The battery door of a mower turns on an upright 4 mm pin. The pin is pressed into the chassis at its upper end only. Catch its lower end, and keep the door from sliding off it.

Take the pin's axis as origin: x outward from the mower's middle, y toward the tail, and z = 0 at the face of a chassis boss that points down.
- Boss: at x = -4.5, y = -19, with a 2.3 mm pilot for one 2.9 mm screw.
- Pin: ends at z = -3.6.
- Door arm: turns 80 degrees on the pin, its underside at +0.3. The door weighs about 0.1 kg and rests on your part.
- The battery frame stands at x = -22, and the opening door sweeps everything beyond 32 mm from the pin.

It hangs under the machine, in wet grass, and must come off for service. 20,000 a year.

One screw and one pin are enough: two points fix a flat plate against turning. So the bracket is a 2.4 mm plate that lies against the boss, with a 3.3 mm hole for the screw and a 4.1 mm socket for the pin.

The plate alone is thinner than the 3.6 mm by which the pin stands out. A tapered 9 mm boss under it adds 3 mm. The socket is blind, with 1.8 mm of floor, so the pin can't work its way down and wet grass can't reach its end.

The plate spreads to 29.5 × 32.5 mm under the door's arm and carries it. It stays within 27 mm of the pin and 3.5 mm from the battery frame, clear of the door's sweep.

Glass-filled nylon keeps the socket stiff when the door is knocked, and doesn't rust. The shape has no undercut, so a plain two-part mould makes it.

The model, in CadQuery:

```python
"""Hinge bracket, drawn in the mower's own coordinates: the brief's origin lies at (87, 54, 48.9), and the axes point the same ways."""

import math
import cadquery as cq

THIN = 2.4
SMALL_CLEAR = 3.3
HINGE_AT = (87.0, 54.0)
HINGE_SCREW = (82.5, 35.0)
BRACKET_Z = 46.5

# x, y and radius of each corner
corners = [
    (68.5, 42, 1),
    (75.5, 42, 0),
    (75.5, 30.5, 1.5),
    (89.5, 30.5, 1.5),
    (89.5, 40.5, 0),
    (98, 40.5, 1),
    (98, 54, 3),
    (89, 62.5, 3),
    (68.5, 63, 1),
]

bracket = (
    cq.Workplane("XY", origin=(0, 0, BRACKET_Z))
    .polyline([(x, y) for x, y, _ in corners])
    .close()
    .extrude(THIN)
)
for x, y, radius in corners:
    if radius:
        corner = cq.selectors.NearestToPointSelector((x, y, BRACKET_Z + THIN / 2))
        bracket = bracket.edges("|Z").edges(corner).fillet(radius)

# The hinge peg narrows downward by 5 degrees
peg = cq.Solid.makeCone(
    9 / 2,
    9 / 2 - 3 * math.tan(math.radians(5)),
    3,
    cq.Vector(*HINGE_AT, BRACKET_Z),
    cq.Vector(0, 0, -1),
)

result = (
    bracket.union(cq.Workplane(obj=peg))
    .faces(">Z")
    .workplane(origin=(*HINGE_AT, 0))
    .hole(4.1, THIN + 1.2)
    .faces(">Z")
    .workplane(origin=(*HINGE_SCREW, 0))
    .hole(SMALL_CLEAR)
)
```
